A toy robot's controller board hangs from a drawer that slides in from the tail, 50 of them a year. With y measured rearward from the axle and z up from the drawer's underside, the slots in the side walls are 97.8 mm apart at their bottoms, 3 mm deep and 2.2 mm high, and run from a stop at y 21 to a cover at y 67.4. The board is 95 mm wide and 1.6 mm thick, has its upper face at z −15.2 and 2.7 mm holes at (±24, 28) and (±42, 60.5), and carries plugs within x ±39 and y 29 to 51 that stand up to 17.3 mm above it and are pushed home by hand from the rear.

The drawer carries one light board, so a PETG filament print will do. Its top is flat and goes on the print bed, and everything else grows from it without supports.

The plate is 97 mm wide, 46 mm long and 1.8 mm thick. That leaves 0.4 mm a side and in height in the slots, and the front corners are chamfered 1 mm to find them. The tallest plugs stand 17.3 mm above a board only 15.2 mm below, so they reach through the plate. An opening of 81 x 28 mm clears them and lets hands and leads in.

So large an opening leaves a weak frame. A rim 6 mm deep along the front and both sides stiffens it. Four posts 15.2 mm long taper from 7 mm at the root to 5.5 mm, and take 2.2 mm tapping screws in 1.9 mm pilots. The plate is left whole round each post.

The model, in OpenSCAD:

```openscad
// Tray.

$fn = 96;
eps = 0.01;

REAR_Y = 69;
TUB_W = 101;
WALL = 1.6;
PLAY = 0.4;  // the play outlasts the printers' 0.3
LEAD_IN = 0.4;
POST_D = 5.5;
POST_ROOT_D = 7;
PILOT_DEPTH = 7.2;
COVER_Y = REAR_Y - WALL;
TRAY_Z = -25;
TRAY_T = 1.8;
TRAY_RIM = 6;
TRAY_FRONT = 21;
TRAY_PILOT = 1.9;
TRAY_W = TUB_W - 2 * (WALL + PLAY);
PCB_T = 1.6;
MAIN_Y = 42;
MAIN_Z = -41.8;
MAIN_SCREWS = [for (p = [[24, -14], [42, 18.5]], s = [-1, 1]) [s * p[0], p[1]]];
TRAY_OPENING = [81, 28];

function middle(span) = (span[0] + span[1]) / 2;
function extent(span) = span[1] - span[0];

// What a hole with a lead-in takes away, downward from z = 0.
module socket_hole(d, depth) {
    translate([0, 0, -LEAD_IN])
        cylinder(h = LEAD_IN + eps, r1 = d / 2, r2 = d / 2 + LEAD_IN + eps);
    if (depth > LEAD_IN)
        translate([0, 0, -depth])
            cylinder(h = depth, d = d);
}

// A drawer that carries only the controller, under it; its underside is z = 0
span = [TRAY_FRONT, COVER_Y - PLAY];
posts = [for (p = MAIN_SCREWS) [p[0], MAIN_Y + p[1]]];
rim_x = posts[len(posts) - 1][0];
rim = [TRAY_FRONT + WALL, posts[len(posts) - 1][1]];
post_h = TRAY_Z - MAIN_Z - PCB_T;
front_chamfer = 1;
opening_r = 4;

module plate() {
    difference() {
        polygon([
            [-TRAY_W / 2 + front_chamfer, span[0]],
            [TRAY_W / 2 - front_chamfer, span[0]],
            [TRAY_W / 2, span[0] + front_chamfer],
            [TRAY_W / 2, span[1]],
            [-TRAY_W / 2, span[1]],
            [-TRAY_W / 2, span[0] + front_chamfer]
        ]);
        translate([0, MAIN_Y])
            offset(r = opening_r)
                square([TRAY_OPENING[0] - 2 * opening_r, TRAY_OPENING[1] - 2 * opening_r], center = true);
    }
    for (p = posts)
        translate(p)
            circle(r = POST_ROOT_D / 2 + 0.5);
}

difference() {
    union() {
        linear_extrude(height = TRAY_T)
            plate();
        // a rim along both sides and the front
        for (s = [-1, 1])
            translate([s * rim_x, middle(rim), -TRAY_RIM / 2])
                cube([TRAY_T, extent(rim), TRAY_RIM], center = true);
        translate([0, rim[0], -TRAY_RIM / 2])
            cube([2 * rim_x + TRAY_T, TRAY_T, TRAY_RIM], center = true);
        for (p = posts)
            translate([p[0], p[1], -post_h])
                cylinder(h = post_h, d1 = POST_D, d2 = POST_ROOT_D);
    }
    for (p = posts)
        translate([p[0], p[1], -post_h])
            mirror([0, 0, 1])
                socket_hole(TRAY_PILOT, PILOT_DEPTH);
}
```
